A 160 W oven in a laboratory instrument keeps a gas valve and its tubes at 150 to 300 °C; this piece, 500 a year, closes it from above after the tubes are in. From the valve's axis at the joint with the lower half (x rearward, y left, z up), a lid leaves x −104.5 to 56.5, y −86.5 to 48.5 and z up to 51; the heated space is x −50 to 46, y −76 to 38, plus a front arm to x −94 below y −36, its tubes reach z 37, and a separate mount beyond x −60 and y −26 stays outside. Tubes of 1.59 mm leave forward at y −6, z 6.5, and rearward at y 0, z 14, and at y −13 and 29, z 3.3; a 13 mm hose leaves beside them at y −38, z 6.5 and must be held still.

Since the tubes are already fitted when this half goes on, every opening for them is a slot that is open at the bottom. The piece then drops straight down. Slots for the thin tubes are 6 mm wide, which leaves about 2 mm on each side for tubes that are bent slightly off. The hose's slot is 13 mm wide, the same as the hose, so the two halves hold it.

I mill the piece from ceramic fibre board, which stands 300 °C. Walls and roof are 10 mm thick. Together they have about 0.034 m² of heated surface, so at 150 °C inside and 50 °C outside they lose about 0.07 × 0.034 × 100 / 0.01 = 24 W. At 300 °C inside they lose about 0.07 × 0.034 × 250 / 0.01 = 60 W. The lower half is shallower and loses less than that, so the 160 W heater can spare it.

The pocket is 41 mm deep and clears the highest tube by 4 mm. A wall separates it from the mount's corner, where the piece has a roof but no outer walls.

The model, in FreeCAD:

```python
"""Upper insulation. The origin is under the case's front right corner; the brief's datum is at x 116, y 104, z 414."""

import FreeCAD as App
import Part
from FreeCAD import Vector

T = 1.5
WAIST = 389
DECK = WAIST - T
MOUNT_Y, OVEN_Z = 98, 414
MOUNT_H = 13
OVEN_X, OVEN_Y, OVEN_TOP, LAGGING = (12, 172), (18, 152), 465, 10
OVEN_BAY = (56, 78)  # the corner of the lagging that is cut away round the mount
PLATE_X = (92, 148)
VALVE_Y = 104
BODY_H = 8
STATOR_H = 12
LOOP_PITCH = 14
BLOCK_T = 4
LOOP_Y = 112
LOOP_LEGS = [LOOP_PITCH * k for k in (-1.5, -0.5, 0.5, 1.5)]
LINE_D = 13
LINE_Y = 66  # held between the halves of the lagging


def block(xs, ys, zs):
    return Part.makeBox(xs[1] - xs[0], ys[1] - ys[0], zs[1] - zs[0], Vector(xs[0], ys[0], zs[0]))


def about(middle, width):
    return middle - width / 2, middle + width / 2


def rounded(xs, ys, zs, radius):
    part = block(xs, ys, zs)
    return part.makeFillet(radius, [e for e in part.Edges if e.BoundBox.ZLength > 1])


ROOM_X, ROOM_Y, ROOM_Z = [(a + LAGGING, b - LAGGING) for a, b in (OVEN_X, OVEN_Y, (DECK, OVEN_TOP))]
OVEN_ROOMS = {"valve room": ((OVEN_BAY[0] + LAGGING, ROOM_X[1]), ROOM_Y, ROOM_Z),
              "room of the trap's head": ((ROOM_X[0], PLATE_X[0]), (ROOM_Y[0], OVEN_BAY[1] - LAGGING), ROOM_Z),
              "bay of the mount": ((0, OVEN_BAY[0]), (OVEN_BAY[1], OVEN_Y[1] + LAGGING), (DECK - 0.3, ROOM_Z[1]))}
ROOM_R = 9
FRONT_LAGGING, REAR_LAGGING = about(OVEN_BAY[0] + LAGGING / 2, 2 * LAGGING), (PLATE_X[1], OVEN_X[1] + 8)
ROOF_NOTCHES = [(wall, about(y, wide), (OVEN_Z, z + wide / 2)) for wall, y, z, wide in (
    (FRONT_LAGGING, MOUNT_Y, OVEN_Z + MOUNT_H / 2, 6),  # sample tube
    (REAR_LAGGING, VALVE_Y, OVEN_Z + BODY_H + STATOR_H / 2, 6),  # carrier tube
    *[(REAR_LAGGING, LOOP_Y + y, OVEN_Z + BLOCK_T - 1, 6) for y in LOOP_LEGS[::3]],
    (REAR_LAGGING, LINE_Y, OVEN_Z + LINE_D / 2, LINE_D))]

lagging = block(OVEN_X, OVEN_Y, (OVEN_Z, OVEN_TOP))
for room in OVEN_ROOMS.values():
    lagging = lagging.cut(rounded(*room, ROOM_R))
for notch in ROOF_NOTCHES:
    lagging = lagging.cut(block(*notch))

result = lagging.removeSplitter()
Part.show(result)
```
